A rubber block cushions the end of a fuse tube as it swings shut. It needs a small metal piece to clamp it on its steel shelf and to keep it from creeping backwards, along the tube.

The block is 16 mm thick along the tube. A window runs through it, 24 wide and 22 high, with 4 mm corner radii. Take the window's floor as height 0. One M5 stud passes down through floor and shelf, 7 mm in front of the block's back face; it is pressed into your piece and drawn down by a nut below.

Just behind the block, the fuse tube's 30 mm metal end can dip to height 27 when slammed. Nothing may touch it. The place is outdoors, and we build 3,000 fuses a year.

An angle of strip does both jobs: one leg lies on the window's floor and clamps it, and the other stands against the block's back face.

The strip is 14 mm wide. The floor is flat for 24 − 2 × 4 = 16 mm between its corner radii, so the foot lies flat on the rubber. It reaches 14 mm into the window from the back face, with a 5 mm hole for the pressed-in stud 7 mm from that face.

The upright ends at height 26. That laps 4 mm over the rubber above the window, so the block can't slide back past it, and leaves 1 mm under the tube's metal end at its lowest. Its top corners are rounded to 3 mm.

Stainless 304, 1.5 mm thick, needs no coating that the rubber could rub off. It is laser cut, bent once on a 1.5 mm radius and tumbled to take the edge off.

The part in CadQuery (millimetres):

```python
"""Stop strip.

Here z = 0 is the axis of the closed fuse tube, so the window's floor, the brief's height 0, lies at z = -44.
x runs backwards along the tube, and the block's back face is at x = 53.
"""

import cadquery as cq

BUFFER_X = (37, 53)
BUFFER_STUD_X = 46
WINDOW_Z = -44
STRIP_W, STRIP_T, STRIP_TOP = 14, 1.5, -18
STRIP_R = STRIP_T  # inside bend radius

x_end = BUFFER_X[0] + 2
x_in, x_out = BUFFER_X[1], BUFFER_X[1] + STRIP_T
z_out, z_in = WINDOW_Z, WINDOW_Z + STRIP_T
bend_x, bend_z = x_in - STRIP_R, z_in + STRIP_R

strip = (
    cq.Workplane("XZ")
    .moveTo(x_end, z_out)
    .lineTo(bend_x, z_out)
    .tangentArcPoint((x_out, bend_z), relative=False)
    .lineTo(x_out, STRIP_TOP)
    .lineTo(x_in, STRIP_TOP)
    .lineTo(x_in, bend_z)
    .tangentArcPoint((bend_x, z_in), relative=False)
    .lineTo(x_end, z_in)
    .close()
    .extrude(STRIP_W / 2, both=True)
    .edges("|X and >Z")
    .fillet(3)
)

# for a clinch stud M5
stud_hole = (
    cq.Workplane("XY", origin=(BUFFER_STUD_X, 0, WINDOW_Z + STRIP_T / 2))
    .circle(2.5)
    .extrude(STRIP_T, both=True)
)

result = strip.cut(stud_hole)
```
